A 0.6 kg spray pump hangs below its fixing points at the nose of a drone's plastic tank, and 400 brackets a year are needed to carry it. Measured down from the top of the pump and sideways from its axis, the tank offers four M5 inserts at 3 and 28 mm, 34 mm to each side, flush in a flat recess 96 mm wide; the pump's flat foot has four holes for M4 at 94 and 118 mm, also 34 mm to each side, and its centre of mass is about 84 mm down. The tank's moulded spacing varies by up to 1%, there are 15 mm free behind the holes in the pump's foot, and the pump shakes with up to 5 g in spray and wash water.

Both sets of fixings face the same way, so a flat plate joins them without a bend: 3 mm 5052, laser-cut and anodised, 134 × 84 mm.

At 5 g the pump pushes with 29 N, 56 mm below the lower tank screws, which makes 1.65 N m. A window of 100 × 40 mm leaves two rails 22 mm wide, or 15 mm beside a slot. Their section modulus there is 45 mm³, so the stress is 37 MPa, well under this alloy's yield. The window saves about 32 g.

The tank's holes are slots, 7 × 5.5 mm, long across the plate: 1% of 68 mm is 0.7 mm, and the slots allow 1 mm each way at every screw. The pump's own holes are round, 4.5 mm, with room behind for nuts.

The model, in build123d:

```python
"""Pump bracket. Lies flat."""

from build123d import *

CLEAR = {3: 3.4, 4: 4.5, 5: 5.5}
PUMP_BRACKET_T, PUMP_BRACKET_W, PUMP_BRACKET_Z, PUMP_SCREW_Y, PUMP_TANK_SCREWS, PUMP_FOOT_SCREWS = 3, 84, (6, -128), 34, (-3, -28), (-94, -118)
PUMP_BRACKET_WINDOW = (100, 40)
PUMP_SLOT = (7, 5.5)


def pump_bracket_outline():
    with BuildSketch() as outline:
        with Locations((-sum(PUMP_BRACKET_Z) / 2, 0)):
            RectangleRounded(PUMP_BRACKET_Z[0] - PUMP_BRACKET_Z[1], PUMP_BRACKET_W, 6)
            RectangleRounded(*PUMP_BRACKET_WINDOW, 8, mode=Mode.SUBTRACT)
        with Locations(*[(-z, side * PUMP_SCREW_Y) for z in PUMP_TANK_SCREWS for side in (1, -1)]):
            SlotOverall(*PUMP_SLOT, rotation=90, mode=Mode.SUBTRACT)
        with Locations(*[(-z, side * PUMP_SCREW_Y) for z in PUMP_FOOT_SCREWS for side in (1, -1)]):
            Circle(CLEAR[4] / 2, mode=Mode.SUBTRACT)
    return outline.sketch


with BuildPart() as bracket:
    extrude(pump_bracket_outline(), PUMP_BRACKET_T)

result = bracket.part
```
